Design one post to serve four places in a small lifting head: two anchor the ends of an extension spring, and two carry rubber rings as travel stops. With 400 heads a year, that makes 1,600.

- Two parallel aluminium faces stand 8.5 mm apart, one fixed and one sliding past. One spring post stands on each, pointing at the other face.
- The spring must run parallel to both faces, midway between them.
- Spring: 7 mm outside, 0.7 mm wire, full-loop hooks 5.6 mm inside. The pull reaches 7.9 N, cycling with every stroke.
- Stop ring: O-ring of 3 mm bore and 2 mm cord. A lug strikes it from the side, between 3.2 and 10 mm above the fixed face.
- Each face offers an M3 thread at least 5.8 mm deep.
- Hook and ring must not slip off. The post must tighten with an ordinary spanner.

Midway between faces 8.5 mm apart is 4.25 mm, so that is where the middle of the neck goes. A 3 mm high hexagon and a 2.5 mm long neck put it there on both posts. A plain neck, though, would not keep the hook in its middle: the 0.7 mm wire could slide (2.5 − 0.7) / 2 = 0.9 mm either way, while the 7 mm coils have only (8.5 − 7) / 2 = 0.75 mm to each face, so the spring could rub. So the middle of the neck has a round groove, 0.4 mm in radius and 0.2 mm deep, which seats the wire; the rubber ring simply bridges it.

The neck is 3 mm in diameter, which fits the O-ring's bore, and its length takes the 2 mm cord. A 4.5 mm cap keeps hook and ring on. The hook's 5.6 mm eye passes over it, and the rubber ring stretches over. The whole post stands 6.5 mm high, leaving 2 mm to the opposite face.

I turn it from 5 mm hexagon bar in stainless 303, so the spanner flats come with the stock, and thread, neck and cap are cut in one chucking.

The M3 thread is 5.5 mm long with a 2.3 mm relief under the seat. That is the weakest section: 7.9 × 4.25 = 34 N mm on 1.2 mm³ gives 28 MPa.

The model, in build123d:

```python
"""Spring post. The hexagon stands on z = 0."""

from build123d import *

EDGE = 0.3  # chamfer of the thread's tip and the cap's rim
POST_AF, POST_HEX, POST_NECK_D, POST_NECK, POST_CAP_D, POST_CAP = 5, 3, 3, 2.5, 4.5, 1
POST_THREAD, POST_RELIEF, POST_RELIEF_D = 5.5, 1.3, 2.3
POST_GROOVE_R, POST_GROOVE = 0.4, 0.2  # radius and depth of the groove that keeps the spring's hook in the neck's middle


def turned(points):
    """A solid of revolution about Z through (radius, z) points."""
    with BuildPart() as part:
        with BuildSketch(Plane.XZ):
            Polygon(*points, align=None)
        revolve(axis=Axis.Z)
    return part.part


cap = POST_HEX + POST_NECK
with BuildPart() as post:
    with BuildSketch():
        RegularPolygon(POST_AF / 2, 6, major_radius=False)
    extrude(amount=POST_HEX)
    add(turned([(0, -POST_THREAD), (1.5 - EDGE, -POST_THREAD), (1.5, EDGE - POST_THREAD), (1.5, -POST_RELIEF),
                (POST_RELIEF_D / 2, -POST_RELIEF), (POST_RELIEF_D / 2, 0), (POST_NECK_D / 2, POST_HEX), (POST_NECK_D / 2, cap),
                (POST_CAP_D / 2, cap), (POST_CAP_D / 2, cap + POST_CAP - EDGE), (POST_CAP_D / 2 - EDGE, cap + POST_CAP), (0, cap + POST_CAP)]))
    with Locations((0, 0, POST_HEX + POST_NECK / 2)):
        Torus(POST_NECK_D / 2 - POST_GROOVE + POST_GROOVE_R, POST_GROOVE_R, mode=Mode.SUBTRACT)

result = post.part
```
